A robot's wheel bogie rocks on this pin, up to 5 degrees each way, every time it crosses a sill.

- Two 3 mm steel cheeks stand on either side of the bogie's pivot block. Each has a 9 mm hole on the pivot's axis, and one M8 screw with a nut draws the cheeks together.
- The block carries two dry, PTFE-lined bushes of 16 mm bore, each 12 long. Over their flanges the block measures 40.1.
- The bogie must rock freely with the screw tight, yet not rattle sideways.
- The load is 440 N, acting 49 mm to one side of the block's middle. With the bushes 28 apart, the outer one bears about 990 N.
- Water from mopped floors reaches it, and nobody will grease it.
- 600 are needed a year.

If the screw clamped the bushes, the bogie would seize. So the pin is a hollow distance piece: the cheeks clamp its ends, and the block turns on it. At 40.3 long it is 0.2 longer than the block over its flanges, and that is all the side play.

The bore is 8.5, to pass the M8 screw. The outside is 15.97, ground to f7 for a running fit in the bushes. On the outer bush, 990 N / (16 x 12) = 5.2 MPa, which a dry lining bears easily at this slow rocking.

I turn it from stainless 304. The running surface stays bare and smooth in mop water, with no plating to wear through or to upset the fit. It is drilled and parted off the bar, faced to length, then ground. The ends have 0.5 chamfers, so that it enters the bushes without scraping their lining.

The model, in CadQuery:

```python
"""Pivot pin. Hollow; its screw clamps it between the two cheeks, and the bogie turns on it."""

import cadquery as cq

BUSH_BORE = 16
PIN_D, PIN_L, PIN_BORE = BUSH_BORE - 0.03, 40.3, 8.5  # f7; its length leaves the bushes 0.2 of end play

result = (
    cq.Workplane("XY")
    .workplane(offset=-PIN_L / 2)
    .circle(PIN_D / 2)
    .extrude(PIN_L)
    .faces("<Z or >Z")
    .edges()
    .chamfer(0.5)
    .faces(">Z")
    .workplane(origin=(0, 0, 0))
    .hole(PIN_BORE)
)
```
